Water must stay out where a motor's power lead enters beneath a screwed lid. Origin on the housing's flat side at the lid's middle, X along the motor, Z outward.

The lid's rim is 28 x 22 mm, 1.8 mm wide, and stops 1.2 mm above the housing. In its wall at x −14 is a notch: radius 4.7 round the lead's axis at z 7, flanks spreading by 10 degrees down to the housing. The lead is 7 mm thick.

These stand up from the housing beneath the lid: two screw bosses, 5 mm across, at (0, ±7.5), which reach 0.8 mm under the rim and each enter a lid column, 6.8 mm across, whose foot is level with the rim; a lead clamp, 5.3 x 16.7, at x −6.8; and an earth boss, 6.2 across, at (8.6, 5.3). A plug passes a window of 5.2 x 9.6 at (9.6, −3.85).

Housing near 100 °C; IP65; must survive lead changes. Annual quantity 40,000.

Two separate seals, one flat and one round the lead, would meet at the notch's feet and could leak there. Gasket and grommet are therefore one moulding. Fluoro rubber stands 100 °C with margin. A side pin in the mould forms the lead's hole.

The flat part is 1.5 mm thick and is pressed to 1.2, a squeeze of 20 %. It has openings for the two bosses and the clamp, and one common opening for earth boss and plug. Round each boss, rim and column press a ring that is only about 0.9 mm wide at its narrowest; it must also stop water that follows the screw.

The grommet is 3.5 mm thick. Its hole is 6.6 mm for the 7 mm lead, and its outline is 0.2 mm larger than the notch all round. Over the lead, 1.6 mm of rubber is thus pressed into 1.2. A bead 1 mm wide stands 0.7 mm proud of the notch's outline and lies within the lid's wall. It runs from the gasket on one side, over the lead, to the gasket on the other, so the sealing line has no gap.

The part in FreeCAD (millimetres):

```python
"""Block gasket. Gasket and grommet in one moulding; a bead runs over the grommet from the gasket on one side to the other"""

import math
import FreeCAD as App
import Part
from FreeCAD import Vector

WINDOW_L, WINDOW_W, WINDOW_R = 5.2, 9.6, 1.5  # for the phase plug
STACK_AT = 20
STACK_L = 50
STACK_END = STACK_AT + STACK_L
CAP_H = 4.5
HEADER_H = 4.2
HEADER_Y = -3.85
HEADER_AT = STACK_END + CAP_H + HEADER_H / 2
BLOCK_AT = 67
BLOCK_L = 28
BLOCK_W = 22
BLOCK_TOP_L = 27.2
BLOCK_H = 13.5
BLOCK_R = 0.8
BLOCK_SCREW_Y = 7.5
BLOCK_WALL = 1.8
BLOCK_BOSS_D = 5
GASKET_T = 1.5
LEAD_H, NOTCH_LEAN = 7, 10
GROMMET_T, GROMMET_HOLE, GROMMET_GRIP, BEAD_GRIP, BEAD_W = 3.5, 6.6, 0.2, 0.7, 1  # the grips are what the notch squeezes, all round
CLAMP_X = -6.8
CLAMP_L = 4.8
CLAMP_W = 16.2
LUG_BOSS_D = 5.6


def tan(degrees):
    return math.tan(math.radians(degrees))


def polar(r, degrees):
    return r * math.cos(math.radians(degrees)), r * math.sin(math.radians(degrees))


def rounded_plate(x, length, width, radius):
    """A plate as thick as the gasket, centred on (x, 0), with rounded corners."""
    plate = Part.makeBox(length, width, GASKET_T, Vector(x - length / 2, -width / 2, 0))
    corners = [e for e in plate.Edges if e.BoundBox.ZLength > GASKET_T / 2]
    return plate.makeFillet(radius, corners)


def grommet_outline(x, grip=0):
    """The wedge-shaped notch in the power block's front wall, round over the lead; the grommet is larger by its grip."""
    radius = BLOCK_H - BLOCK_WALL - LEAD_H + grip
    wide, rise = polar(radius, NOTCH_LEAN)
    foot = wide + (LEAD_H + rise) * tan(NOTCH_LEAN)
    left, right = Vector(x, -wide, LEAD_H + rise), Vector(x, wide, LEAD_H + rise)
    flanks = Part.makePolygon([left, Vector(x, -foot, 0), Vector(x, foot, 0), right])
    arc = Part.Arc(right, Vector(x, 0, LEAD_H + radius), left).toShape()
    return Part.Face(Part.Wire(flanks.Edges + [arc]))


front, bead = 0.1 - BLOCK_L / 2, BLOCK_WALL / 2 - (BLOCK_L + BLOCK_TOP_L) / 4 - BEAD_W / 2

gasket = rounded_plate(0, BLOCK_L - 0.2, BLOCK_W - 0.2, BLOCK_R)
for y in (BLOCK_SCREW_Y, -BLOCK_SCREW_Y):
    gasket = gasket.cut(Part.makeCylinder(BLOCK_BOSS_D / 2, GASKET_T, Vector(0, y, 0)))
gasket = gasket.cut(rounded_plate(CLAMP_X, CLAMP_L + 1, CLAMP_W + 1, 1.2))
lug_l = LUG_BOSS_D + 1.6
lug_x = HEADER_AT - BLOCK_AT + WINDOW_L / 2 - lug_l / 2
gasket = gasket.cut(rounded_plate(lug_x, lug_l, WINDOW_W - 2 * HEADER_Y + 0.4, WINDOW_R))

gasket = gasket.fuse(grommet_outline(front, GROMMET_GRIP).extrude(Vector(GROMMET_T, 0, 0))).removeSplitter()
gasket = gasket.fuse(grommet_outline(bead, BEAD_GRIP).extrude(Vector(BEAD_W, 0, 0))).removeSplitter()
gasket = gasket.cut(Part.makeCylinder(GROMMET_HOLE / 2, GROMMET_T + 2, Vector(front - 1, 0, LEAD_H), Vector(1, 0, 0)))

result = gasket
Part.show(result)
```
